Job: the piston of a double-acting air cylinder, 32 mm bore, 7 bar, 5 mm stroke. It also guides the inner end of the rod.

The end covers are 14.2 mm apart. A buffer on each side of the piston stands 1 mm proud; its foot is 1 mm deep, 26 mm at the neck and 26.7 mm at the floor. The rod is 11.97 mm thick, with a 7.96 mm spigot 5.2 mm long from its shoulder. The spigot's end gets formed into a 10 mm, 90 degree countersunk head. A 7.5 x 1 mm O-ring must seal that joint. The piston seal is a 32 x 24 x 3 mm two-way type.

A stopped load presses the rod's shoulder in with 2.4 kN or pulls its head with 2.3 kN; side load puts 50 N on the piston's edge. The bore is anodised aluminium. Greased, filtered air. 20,000 a year.

The covers fix the thickness: 14.2 less 5 of stroke and 2 of buffers leaves 7.2 mm. It is turned from 6061-T6, with the outside, seal groove, bore and rod seat in one chucking so that they run true to each other.

At 31.9 mm it slides in the bore on two lands 1.7 mm long. The 50 N on one land gives 0.9 MPa, which greased aluminium can take on the anodised bore without a wear ring. A 3.2 mm groove holds the seal. Each face has a 1 mm dovetail recess, 26 mm widening to 26.7, so the buffers snap in.

The 5.2 mm web left between them takes the spigot, with a countersink for its head. The small O-ring sits in a 9.5 mm gland, squeezed by about a fifth, with a 20 degree lead-in that keeps its mouth from cutting the ring. Round that mouth 29 mm² remains for the rod's shoulder: 83 MPa at 2.4 kN.

The part in CadQuery (millimetres):

```python
"""Piston."""

import math
import cadquery as cq

BORE = 32
LEAD = 0.3                      # lead-in of rims, seats and spigots
PISTON_D = 31.9                 # the rod's second bearing: both lands stay in the bore over the whole stroke
PISTON_T = 7.2
PISTON_GROOVE_D = 24
PISTON_GROOVE_W = 3.2
RECESS_D = 26                   # neck of the dovetail that holds a bumper
RECESS_FLOOR_D = 26.7
RECESS_DEPTH = 1
RECESS_R = 0.2
SPIGOT_D = 8
RIVET_D = 10                    # countersunk head
GLAND_D = 9.5                   # a fifth of squeeze
GLAND_W = 1.4
GLAND_LEAD = 0.7                # length of the lead-in, to ISO 3601-2
GLAND_LEAD_ANGLE = 20
GLAND_ROUNDS = (0.2, 1)         # at the mouth and at the foot of the lead-in
ROD_SEAT_Z = PISTON_T - RECESS_DEPTH
GLAND_LEAD_Z = ROD_SEAT_Z - GLAND_LEAD
GLAND_Z = GLAND_LEAD_Z - GLAND_W
GLAND_MOUTH_D = GLAND_D + 2 * GLAND_LEAD * math.tan(math.radians(GLAND_LEAD_ANGLE))
RIVET_H = (RIVET_D - SPIGOT_D) / 2


def turned(*points):
    """A solid of revolution about Z, from the corners of its half section as (diameter, height)."""
    return cq.Workplane("XZ").polyline([(d / 2, z) for d, z in points]).close().revolve(360, (0, 0, 0), (0, 1, 0))


def band(inner, outer, z, width):
    """A plain ring, groove or bore."""
    return turned((inner, z), (outer, z), (outer, z + width), (inner, z + width))


def rims(part, d, *heights):
    """The circular edges of diameter d at those heights."""
    return part.edges("%CIRCLE").filter(
        lambda e: abs(2 * e.radius() - d) < 1e-4 and any(abs(e.Center().z - z) < 1e-4 for z in heights)
    )


piston = cq.Workplane("XY").circle(PISTON_D / 2).extrude(PISTON_T)
piston = rims(piston, PISTON_D, 0, PISTON_T).chamfer(LEAD)
piston = piston.cut(band(PISTON_GROOVE_D, BORE, (PISTON_T - PISTON_GROOVE_W) / 2, PISTON_GROOVE_W))
for face, way in ((0, 1), (PISTON_T, -1)):
    floor = face + way * RECESS_DEPTH
    piston = piston.cut(
        turned((0, face), (RECESS_D + 2 * LEAD, face), (RECESS_D, face + way * LEAD), (RECESS_FLOOR_D, floor), (0, floor))
    )
piston = rims(piston, RECESS_FLOOR_D, RECESS_DEPTH, ROD_SEAT_Z).fillet(RECESS_R)
piston = piston.cut(cq.Workplane("XY").circle(SPIGOT_D / 2).extrude(PISTON_T))
piston = rims(piston, SPIGOT_D, RECESS_DEPTH).chamfer(RIVET_H)

# Gland of the spigot's O-ring, with its rounded lead-in
piston = piston.cut(
    turned((0, GLAND_Z), (GLAND_D, GLAND_Z), (GLAND_D, GLAND_LEAD_Z), (GLAND_MOUTH_D, ROD_SEAT_Z), (0, ROD_SEAT_Z))
)
piston = rims(piston, GLAND_MOUTH_D, ROD_SEAT_Z).fillet(GLAND_ROUNDS[0])
piston = rims(piston, GLAND_D, GLAND_LEAD_Z).fillet(GLAND_ROUNDS[1])
piston = rims(piston, SPIGOT_D, GLAND_Z).chamfer(LEAD)

result = piston
```
